A screwed-in plug in the sole of a hand tool must not turn in use, and this piece prevents that. The plug's bottom has a slot 1.7 mm wide right across it, its floor 2.6 mm above the sole. The sole has a groove in line with the slot, 3 mm wide and also 2.6 mm deep. At each end of the groove a 3 mm hole goes up through the 9.4 mm foot; the hole centres are 12.7 mm either side of the plug's axis.

Strap runs over the top of the foot and the sole lies on the load, so the piece must stay inside both faces. It carries only the plug's tendency to creep round, but it must not drop out when the tool is knocked. It is pushed in and pulled out by hand tools when the plug is changed. 3,000 a year.

A staple of spring steel wire does this in one bent piece. At 1.6 mm it fills the 1.7 mm slot closely enough to key the plug, and its straight back lies 0.5 mm inside the sole.

The legs hold it in. They rise 6 mm into the two holes and splay outward by 8°, so that when free their tips stand 0.4 mm too wide on each side. Pushed in, they spring against the outer walls of the holes and grip there, with no thread, adhesive or extra part. The tips end about 2 mm below the foot's top, clear of the strap.

The bends have a 3 mm radius, nearly twice the wire's diameter, which spring wire takes without cracking. The wire is bent to shape and stress relieved. To change the plug, the back is prised out of the groove.

The part in OpenSCAD (millimetres):

```openscad
// Lock wire.

$fn = 96;

function polar(radius, angle) = radius * [cos(angle), sin(angle)];

LOCK_WIRE = 1.6;
LOCK_KNEE = [13, 1.3];
LOCK_BEND = 3;
LOCK_LEG = 6;
LOCK_SPLAY = 8;
LOCK_TIP = LOCK_KNEE + polar(LOCK_LEG, 90 - LOCK_SPLAY);

// The bend at each knee, from the straight to the leg
turn = 90 - LOCK_SPLAY;
bend_start = LOCK_KNEE - [LOCK_BEND * tan(turn / 2), 0];
bend_centre = bend_start + [0, LOCK_BEND];
bend_end = bend_centre + polar(LOCK_BEND, turn - 90);

eps = 0.01;

module straight() {
    translate([0, LOCK_KNEE.y, 0])
        rotate([0, 90, 0])
            cylinder(d = LOCK_WIRE, h = 2 * (bend_start.x + eps), center = true);
}

module bend() {
    translate([bend_centre.x, bend_centre.y, 0])
        rotate(-90)
            rotate_extrude(angle = turn)
                translate([LOCK_BEND, 0])
                    circle(d = LOCK_WIRE);
}

// From the tip back to the bend
module leg() {
    translate([LOCK_TIP.x, LOCK_TIP.y, 0])
        rotate(turn)
            rotate([0, -90, 0])
                cylinder(d = LOCK_WIRE, h = norm(LOCK_TIP - bend_end) + eps);
}

rotate([90, 0, 0])
    union() {
        straight();
        for (side = [0, 1])
            mirror([side, 0, 0]) {
                bend();
                leg();
            }
    }
```
